A chain of 12.7 mm pitch (08B) tilts a robot's wrist, and this is its driving wheel. The driven wheel has 24 teeth and must turn at half the motor's speed. The motor's shaft is 20 mm thick, with two 6 x 6 x 25 mm keys opposite each other, starting 3 mm from the motor's face; a 30 mm collar at its root ends 1.5 mm from that face. That face bolts to a 15 mm plate, and the chain runs beyond it, centred 25.5 mm from the face. The shaft passes the plate through an opening 37 mm high. The wrist takes 155 N m, with peaks of 230 N m. A cover keeps the rain off, and there is little room beyond the chain. Supply 40 a year.

Half the speed means 12 teeth, and half the wrist's torque: 115 N m at peak. On the 24.5 mm pitch radius the chain pulls 4.7 kN.

The keys are the tight spot. One key would press with 11.5 kN on 19 x 2.5 mm, about 240 MPa; two never share evenly and count as one and a half, which brings it to about 160, roughly half of what C45 yields at. To use their full length, the hub runs back through the plate to the shaft's collar, 1.5 mm from the motor, and is 27.5 mm long in all. At 34 mm across it has 1.5 mm of room in the opening, and it leaves about 4 mm over the keyways.

The 7 mm toothed rim sits at the outer end, flush with the hub, so nothing stands out beyond the chain. An M4 set screw bears on one key, in the gap between plate and teeth where a hexagon key can reach it. C45 bar is turned, then the teeth are milled and the keyways cut.

The model, in build123d:

```python
"""Wrist pinion: z = 0 on its outer end, 29 mm from the motor's face, and z runs toward the motor."""

from collections import namedtuple
from math import cos, degrees, pi, radians, sin
from build123d import *

LEFT = (-1, 0, 0)
UP = (0, 0, 1)
SIDES = (-1, 1)
CUT = Mode.SUBTRACT


def polar(radius, angle, centre=(0, 0)):
    return centre[0] + radius * cos(radians(angle)), centre[1] + radius * sin(radians(angle))


def axes(origin, z_dir, x_dir=None):
    return Plane(origin=origin, x_dir=x_dir, z_dir=z_dir).location


KEYS = {10: (3, 3, 1.8), 20: (6, 6, 3.5), 22: (6, 6, 3.5), 30: (8, 7, 4)}  # DIN 6885: shaft, then width, height, depth in the shaft
TWO_KEYS = (0, 180)
Chain = namedtuple("Chain", "pitch roller tooth inside outside plate")
CHAIN_08B = Chain(12.7, 8.51, 7, 7.75, 15, 11.8)
PITCH_TEETH = (24, 12)
PITCH_SHAFT = 20
PITCH_HUB = 27.5


def block(x0, x1, y0, y1, z0, z1, mode=Mode.ADD):
    with Locations((x0, y0, z0)):
        Box(x1 - x0, y1 - y0, z1 - z0, align=Align.MIN, mode=mode)


def rod(diameter, start, along, length, mode=Mode.ADD):
    with Locations(axes(start, along)):
        Cylinder(diameter / 2, length, align=(Align.CENTER, Align.CENTER, Align.MIN), mode=mode)


def turned(*corners, mode=Mode.ADD):
    """A section of (diameter, z) revolved about z; a corner's third number is its chamfer."""
    points, section = [Vector(c[0] / 2, c[1]) for c in corners], []
    for k, (corner, here) in enumerate(zip(corners, points)):
        beside = (points[k - 1], points[(k + 1) % len(points)])
        section += [here + (p - here).normalized() * corner[2] for p in beside] if len(corner) == 3 else [here]
    with BuildSketch(Plane.XZ, mode=Mode.PRIVATE) as shape:
        Polygon(*section, align=None)
    revolve(shape.sketch, Axis.Z, mode=mode)


def keyway_top(shaft):
    _, height, depth = KEYS[shaft]
    return shaft / 2 + height - depth + 0.3


def keyway(shaft, z0, z1, angles=(0,)):
    for angle in angles:
        with Locations(Rot(0, 0, angle)):
            block(0, keyway_top(shaft), -KEYS[shaft][0] / 2, KEYS[shaft][0] / 2, z0, z1, CUT)


def pitch_radius(chain, teeth):
    return chain.pitch / 2 / sin(pi / teeth)


def sprocket_d(chain, teeth):
    return round(2 * pitch_radius(chain, teeth) + 0.65 * chain.roller)


def sprocket_teeth(chain, teeth):
    """Cuts the mean ISO 606 gaps into a blank, the first on +x: a roller seat between two flanks that curve away."""
    seat, flank = 0.505 * chain.roller + 0.035 * chain.roller ** (1 / 3), chain.roller * (0.06 * (teeth + 2) + 0.004 * (teeth ** 2 + 180))
    end, sweep = 115 + 45 / teeth, degrees(chain.roller / flank)
    with BuildSketch(mode=Mode.PRIVATE) as gap:
        with BuildLine():
            ThreePointArc(polar(seat, end), (-seat, 0), polar(seat, -end))
            flanks = [ThreePointArc(*[polar(-flank, s * (end + share * sweep), polar(seat + flank, s * end)) for share in (0, 0.5, 1)]) for s in SIDES]
            Line(flanks[0] @ 1, flanks[1] @ 1)
        make_face()
    with BuildSketch(mode=Mode.PRIVATE) as gaps:
        with PolarLocations(pitch_radius(chain, teeth), teeth):
            add(gap.sketch)
    extrude(gaps.sketch, amount=chain.tooth, dir=UP, mode=CUT)


def lead_in(part, diameter, *centres, size=0.5):
    """Chamfers the mouths of a bore."""
    rims = [e for e in part.edges().filter_by(GeomType.CIRCLE) if abs(2 * e.radius - diameter) < 0.01]
    chamfer([e for e in rims if any((e.arc_center - Vector(c)).length < 0.01 for c in centres)], size)


def pitch_sprocket(teeth, hub, length):
    tip, tooth = sprocket_d(CHAIN_08B, teeth), CHAIN_08B.tooth
    with BuildPart(mode=Mode.PRIVATE) as part:
        turned((0, 0), (tip, 0, 1), (tip, tooth, 1), (hub, tooth), (hub, length, 0.5), (0, length))
        sprocket_teeth(CHAIN_08B, teeth)
        rod(4, (0, 0, 10), LEFT, hub / 2, CUT)
    return part.part


with BuildPart() as part:
    add(pitch_sprocket(PITCH_TEETH[1], 34, PITCH_HUB))
    rod(PITCH_SHAFT, (0, 0, 0), UP, PITCH_HUB, CUT)
    lead_in(part, PITCH_SHAFT, (0, 0, 0), (0, 0, PITCH_HUB))
    keyway(PITCH_SHAFT, 0, PITCH_HUB, TWO_KEYS)

result = part.part
```
